This part joins the magnet ring, shaft and propeller of a drone's outrunner motor, and turns with them. Heights are from the motor's mounting face.
- Magnet ring: steel can, 68 mm inside and 71 mm outside, top edge at 28 mm.
- Shaft: 10.51 mm seat, pressed in from above, with a head 12.95 mm across that rests on the top face.
- Upper bearing: inner ring 12.9 mm across, top at 22 mm. The part must press on this ring alone.
- Windings reach up to 24 mm.
- Propeller: sits on a flat top at 32 mm, held by four M3 screws on a 22 mm circle that enter by 5 mm.
- Up to 4,400 rpm, 2.3 N m and 69 N of thrust.
- The windings need cooling air, and weight matters.
- Make 1,200 a year.

At 4,400 rpm can, shaft and propeller must share one axis, so I turn the bell from 6061 and mill only the windows and screw holes.

A spigot of 67.96 mm centres the can, and a lip above it sets its height. The bore is 10.47 mm, which gives the shaft 0.04 mm of press. Below, a boss reaches down to the bearing at 22 mm and ends in a 12.8 mm nose, just smaller than the inner ring, so it can't touch the outer one.

The disc's underside is at 25.5 mm, 1.5 mm above the windings. Round the propeller's screws it is 6.5 mm thick, more than the 5 mm that they enter, and it thins toward the rim.

Six windows between radii 18 and 31 let air through. The spokes between them are 5 mm wide. At 2.3 N m each carries 2.3 / (6 × 0.018) = 21 N, so stiffness and milling set their width, not strength.

CAD program (OpenSCAD, mm):

```openscad
// Motor bell.

$fn = 192;
eps = 0.01;

LEAD_IN = 0.5;
MOTOR_D = 71;
MOTOR_H = 32;
SEAT_PLAY = 0.04;
BASE_H = 22;
NOSE_D = 12.8;
CAN_TOP = 28;
CAN_BORE = 68;
BELL_Z = 25.5;
BELL_RIM = 29;
BELL_HUB_D = 34;
BELL_BOSS_D = 15;
BELL_WINDOW_IN = 18;
BELL_WINDOW_OUT = 31;
BELL_SPOKE = 5;
BELL_SPOKES = 6;
BELL_WINDOW_R = 3;
BELL_BOSS_Z = BASE_H;
BELL_BORE = 10.47;
PROP_PCD = 22;

module bolt_circle(diameter) {
    for (k = [0:3])
        rotate(45 + 90 * k) translate([diameter / 2, 0]) children();
}

// A window about x, between two spokes that stand the angle apart.
module sector(inner, outer, angle, spoke, radius) {
    apex = spoke / 2 / sin(angle / 2);
    x = 2 * outer * cos(angle / 2);
    y = 2 * outer * sin(angle / 2);
    offset(r = radius) offset(delta = -radius)
        intersection() {
            difference() {
                circle(outer);
                circle(inner);
            }
            polygon([[apex, 0], [apex + x, -y], [apex + x, y]]);
        }
}

module bell_profile() {
    bore = BELL_BORE / 2;
    spigot = (CAN_BORE - SEAT_PLAY) / 2;
    polygon([
        [bore, BELL_BOSS_Z],
        [NOSE_D / 2, BELL_BOSS_Z],
        [BELL_BOSS_D / 2, BELL_BOSS_Z + 1],
        [BELL_BOSS_D / 2, BELL_Z],
        [spigot - LEAD_IN, BELL_Z],
        [spigot, BELL_Z + LEAD_IN],
        [spigot, CAN_TOP],
        [MOTOR_D / 2, CAN_TOP],
        [MOTOR_D / 2, BELL_RIM],
        [BELL_HUB_D / 2, MOTOR_H - 0.5],
        [BELL_HUB_D / 2 - 0.5, MOTOR_H],
        [bore + LEAD_IN, MOTOR_H],
        [bore, MOTOR_H - LEAD_IN]
    ]);
}

module bell_window() {
    sector(BELL_WINDOW_IN, BELL_WINDOW_OUT, 360 / BELL_SPOKES, BELL_SPOKE, BELL_WINDOW_R);
}

module bell() {
    difference() {
        rotate_extrude() bell_profile();
        linear_extrude(MOTOR_H + eps) {
            for (k = [0:BELL_SPOKES - 1])
                rotate(k * 360 / BELL_SPOKES) bell_window();
            bolt_circle(PROP_PCD) circle(d = 3);
        }
    }
}

bell();
```
